Wanted: the plain bearing for the lift worm of a radial drill. The worm sticks out of its bearing on one side and the hand crank sits on the other.

Distances are from the joint face of the iron cover that holds the bush, going outward. The cover is bored 22 mm from 4 to 42 mm. From 0 to 4 mm lies a needle thrust bearing with a 20 mm bore, which this part must keep central. The worm's collar bears on it at 0 mm, and pushes outward with 1530 N; none of this may reach the bush. The worm's hardened and ground shaft, 15.95 mm, runs right through. The crank's hub turns from 42.3 mm outward and touches the cover's end when the worm is pushed in.

The worm wheel pushes the shaft sideways with 560 N, 27.5 mm inside the joint. Motion is slow and by hand, with fresh grease once a year. Build rate: 200 a year.

The side load sits outside the bearing, so length matters most. I let the bore run almost the full 42 mm, right through the thrust bearing. That makes it half as long again as the worm's overhang of about 28 mm, and keeps the shaft from tilting.

Tin bronze stands slow running, edge load and scarce grease against a hardened shaft. The bush is turned, with bore and seat in one chucking so that they are concentric. The bore is 16 mm, for 0.05 mm of play, and the seat is 22.03 mm, for a press fit in the cover. Pressing closes the bore by about 0.02 mm, which would leave only 0.03 mm of play, so it is reamed back to 16 mm in the cover.

At the inner end the outside steps down to a nose of 19.9 mm, which centres the thrust bearing. The nose still has nearly 2 mm of wall. It starts 0.3 mm behind the joint face, so the worm's collar meets the thrust bearing and never the bronze.

The step behind the nose lies at 4.5 mm, half a millimetre behind the cover's seat. At 4 mm, level with the seat, the thrust bearing's back washer would rest on 1 mm of bronze all round as well as on the iron, and could pass it some of the 1530 N. With the step set back, the washer rests on iron alone.

The outer end is flush with the cover's, so the crank's hub runs on bronze and iron together when the worm is pushed in. It does so slowly and lightly, which both stand.

CAD program (CadQuery, mm):

```python
"""Worm bush. Its nose centres the thrust bearing."""

import cadquery as cq

PLAY = 0.05  # off the nose's radius
GRIP = 0.03
WORM_SHAFT_D = 16
WORM_BUSH_D = 22
THRUST_BEARING = (20, 35, 4)
WORM_BUSH_Z = 0.3
STEP_BACK = 0.5  # behind the cover's seat, clear of the thrust bearing's washer
LIFT_BOSS_H = 42

r, bore_r, nose_r, seat = (WORM_BUSH_D + GRIP) / 2, WORM_SHAFT_D / 2, THRUST_BEARING[0] / 2 - PLAY, THRUST_BEARING[2] + STEP_BACK

result = (
    cq.Workplane("XZ")
    .polyline([(bore_r, WORM_BUSH_Z + 0.6), (bore_r + 0.6, WORM_BUSH_Z), (nose_r, WORM_BUSH_Z), (nose_r, seat), (r, seat),
               (r, LIFT_BOSS_H - 1), (r - 0.4, LIFT_BOSS_H), (bore_r, LIFT_BOSS_H)])
    .close()
    .revolve(360, (0, 0, 0), (0, 1, 0))
)
```
